Needed: the removable cover of a small mains and control box on a machine's column, 400 a year. Datum: the box's bottom edge, on its middle line, seen from outside.

- It closes over a bent tray, 295 mm high and 82.4 mm wide, that already forms back, top and bottom. The tray's front lips lie 49.5 mm from its back face and have M4 nuts 22 mm to either side, 12 and 283 mm up.
- Mains switch: a snap-in rocker, cut-out 19.2 × 12.9 mm, upright, centre 256 mm up and 15 mm left.
- An earth connection inside, 146 mm up and 26 mm left.
- A buzzer inside must be heard.
- Bare mains terminals begin 180 mm up. From above, no 1 mm wire may get in.
- Oil mist; the operator touches it daily.

The tray supplies three of the box's sides, so the cover only has to wrap front and flanks. It is a U of 1.52 mm DC01, laser-cut, bent twice and painted against the oil mist. The cut edges that hands meet are broken by 0.3 mm before painting.

It is 295 mm high and 86 mm wide outside, which leaves 0.3 mm to the tray on each flank, well under the 1 mm limit. The flanks stop 1 mm short of the tray's back face, so the cover seats on the front lips. Four M4 screws hold it there.

The switch snaps into its cut-out from outside. A 4 mm hole takes a pressed-in earth stud, so the cover has its own earth wire and doesn't rely on painted contact.

Four slots, 40 × 3 mm, let the buzzer be heard. They lie between 46 and 73 mm up, more than 100 mm under the lowest bare mains terminal.

The model, in CadQuery:

```python
"""Control cover, in the machine's frame: the box's bottom edge is z = 239, its middle line y = 0.

x points outward, with the front face at 108, and y to the right as seen from outside.
"""

import cadquery as cq

SIDES = (-1, 1)
CLEAR = {2: 2.4, 3: 3.4, 4: 4.5, 5: 5.5, 6: 6.6, 8: 9, 10: 11}
COVER_T = 1.52
BEND_R = 2
PAD_X = 57
BOX_B, BOX_OUT, BOX_LOW, BOX_TOP, BOX_LIP, COVER_SCREW_Y = 86, 108, 239, 534, 18, 22
BOARD_Z = 335
COVER_EARTH_AT = (-26, 385)
SWITCH_AT = (-15, 495)


def bent_block(x1, width, r):
    """A block from the cover's open side to x1, with its front upright edges rounded."""
    x0 = PAD_X + 1
    return (
        cq.Workplane("XY", origin=(x0, 0, BOX_LOW))
        .box(x1 - x0, width, BOX_TOP - BOX_LOW, centered=(False, True, False))
        .edges("|Z and >X")
        .fillet(r)
    )


BOX_SCREWS = [(k * COVER_SCREW_Y, z) for k in SIDES for z in (BOX_LOW + BOX_LIP - 6, BOX_TOP - BOX_LIP + 6)]

front = cq.Workplane("YZ", origin=(BOX_OUT, 0, 0))

part = bent_block(BOX_OUT, BOX_B, BEND_R + COVER_T).cut(
    bent_block(BOX_OUT - COVER_T, BOX_B - 2 * COVER_T, BEND_R)
)
part = (
    part.copyWorkplane(front)
    .pushPoints(BOX_SCREWS)
    .hole(CLEAR[4], COVER_T)
    .pushPoints([COVER_EARTH_AT])
    .hole(4, COVER_T)
    .pushPoints([SWITCH_AT])
    .rect(12.9, 19.2)  # rocker switch, 19.2 x 12.9
    .cutBlind(-COVER_T)
)

# vents and the buzzer's way out, well under the bare mains terminals
vents = (
    front.pushPoints([(0, z + 1.5) for z in range(BOARD_Z - 50, BOARD_Z - 20, 8)])
    .rect(40, 3)
    .extrude(-COVER_T)
    .edges("|X")
    .fillet(1.4)
)

result = part.cut(vents)
```
